This ring shows the angle of a hand-turned drive to 1 degree and links knob to magnets. Zero is its dial's front edge; distances in mm run towards the knob.

- In front: a fixed collar, 72 across, ends at -0.8. Its 51 pocket reaches to -8. A lock screw there comes in to radius 25 at -5, with 500 N. A drag ring, 41.6 x 35, rubs at 0 with 75 N; its shims are 42 across.
- Inside: a fixed step, 34.8 across, ends at 2.7. A bearing 30 x 42 x 7 starts at 3; touch only its outer ring, outside 38.5. A spacer 41.8 across follows, to 19.
- Behind: a barrel, 64 outside and 50 inside, starts at 11, with four M3 threads on a 57 circle for 12 mm screws. A magnet yoke starts at 19, with two 2 x 10 pins at radius 23, 22.5 and 202.5 degrees from the zero mark.

Torque to 3 N m; 120 °C bakes; 300 a year.

At 72 mm across, one degree is 0.63 mm, wide enough for an engraved line of 0.23 mm with clear metal between. There are 360 lines, longer at each fifth and tenth, and a 10 mm one marks zero.

A drum 50 mm across and 7.5 mm long reaches into the collar for the lock. Its 3.5 mm wall goes round the shims, and the drag ring rubs on a 2 mm wall inside it. That wall's 36 mm hole clears the fixed step.

Behind the dial, a 49.95 mm spigot centres the barrel and runs on to the yoke. The bearing's 42.01 mm seat starts inside the dial, runs out through the spigot and is cut in the same chucking, so the barrel runs true to the bearing. Two pin holes, 5.5 mm deep, enter the spigot's end.

Screw heads are sunk 4 mm in the front face. The remaining 7 mm leaves 5 mm of each screw for the barrel. The ring is turned from 6061-T6, engraved and anodised.

The model, in CadQuery:

```python
"""Scale ring."""

import math
import cadquery as cq

EDGE = 0.3  # broken edges
SLIP = 0.05
SEAT = 0.01
M3_CLEAR = 3.4
M3_SINK = 6
POINT = 140  # drill point
AIR_OD = 42  # 6806
AIR_LIP = 38.5  # bore of a shoulder that touches only the outer ring
WAVE_H = 2
SHIM_T = 1
POLES = 8
MAGNET_AT = 84
DOWELS, DOWEL_D, DOWEL_L, DOWEL_R, DOWEL_ANGLE = 2, 2, 10, 23, 180 / POLES  # they fix the yoke to the scale ring
DOWEL_DEEP = DOWEL_L / 2 + 0.5
FRONT_AIR_AT = 68
DIAL_D, DIAL_GAP = 72, 0.8
COLLAR_AT = 47
COLLAR_L = 17.2
SCALE_AT = COLLAR_AT + COLLAR_L + DIAL_GAP
DRAG_T = 4
DRUM_D = 50
DRUM_BORE = 43
DRUM_GAP = 0.5
WAVE_AT = SCALE_AT - DRAG_T - SHIM_T - WAVE_H
COLLAR_FLOOR = WAVE_AT - SHIM_T - COLLAR_AT
SCALE_L, TICKS, TICK_DEEP, TICK_ANGLE = 11, 360, 0.2, 60
ZERO_TICK = 10
TICK_LENGTHS = [ZERO_TICK] + [6 if k % 10 == 0 else 5 if k % 5 == 0 else 4 for k in range(1, TICKS)]
TICK_HALF = 2 * TICK_DEEP * math.tan(math.radians(TICK_ANGLE / 2))
TICK_VEE = [(DIAL_D / 2 - TICK_DEEP, 0), (DIAL_D / 2 + TICK_DEEP, -TICK_HALF), (DIAL_D / 2 + TICK_DEEP, TICK_HALF)]
YOKE_D, SPIGOT_END, RUB_BORE, RUB_WALL = 50, MAGNET_AT - SCALE_AT, 36, 2
DRUM_L = COLLAR_L + DIAL_GAP - COLLAR_FLOOR - DRUM_GAP
END_SCREWS = 4
END_PCD = 57
END_GRIP = 7
SCALE_OUT = [(DRUM_D, -DRUM_L, EDGE), (DRUM_D, 0), (DIAL_D, 0, 0.2), (DIAL_D, SCALE_L, EDGE),
             (YOKE_D - SLIP, SCALE_L), (YOKE_D - SLIP, SPIGOT_END, EDGE)]
SCALE_IN = [(DRUM_BORE, -DRUM_L, 0.5), (DRUM_BORE, 0), (RUB_BORE, 0, EDGE), (RUB_BORE, RUB_WALL), (AIR_LIP, RUB_WALL),
            (AIR_LIP, FRONT_AIR_AT - SCALE_AT), (AIR_OD + SEAT, FRONT_AIR_AT - SCALE_AT), (AIR_OD + SEAT, SPIGOT_END, EDGE)]


def half_section(outside, inside):
    """The outline of a turned piece; corners are (diameter, z) or (diameter, z, chamfer)."""
    corners = outside + inside[::-1]
    at = [cq.Vector(d / 2, z, 0) for d, z, *_ in corners]
    points = []
    for i, corner in enumerate(corners):
        if len(corner) == 3:
            for near in (at[i - 1], at[(i + 1) % len(at)]):
                points.append(at[i] + (near - at[i]).normalized() * corner[2])
        else:
            points.append(at[i])
    return cq.Workplane("XZ").polyline([(p.x, p.y) for p in points]).close()


def drilled(d, depth):
    """A blind hole with its point, from z = 0 along +z."""
    tip = depth + d / 2 / math.tan(math.radians(POINT / 2))
    return half_section([(d, 0), (d, depth)], [(0, 0), (0, tip)]).revolve(360, (0, 0, 0), (0, 1, 0))


ring = half_section(SCALE_OUT, SCALE_IN).revolve(360, (0, 0, 0), (0, 1, 0))

ring = (
    ring.copyWorkplane(cq.Workplane("YX"))
    .polarArray(END_PCD / 2, 0, 360, END_SCREWS)
    .cboreHole(M3_CLEAR, M3_SINK, SCALE_L - END_GRIP)
)

dowel_hole = drilled(DOWEL_D, DOWEL_DEEP).rotate((0, 0, 0), (1, 0, 0), 180).val()
ring = ring.cut(
    cq.Workplane("XY", origin=(0, 0, SPIGOT_END))
    .polarArray(DOWEL_R, DOWEL_ANGLE, 360, DOWELS)
    .eachpoint(lambda loc: dowel_hole.moved(loc), True)
)

for length in set(TICK_LENGTHS):
    tick = cq.Workplane("XY").polyline(TICK_VEE).close().extrude(length).val()
    turns = [cq.Location((0, 0, 0), (0, 0, 1), k * 360 / TICKS) for k in range(TICKS) if TICK_LENGTHS[k] == length]
    ring = ring.cut(cq.Workplane("XY").pushPoints(turns).eachpoint(lambda loc: tick.moved(loc), True))

result = ring
```
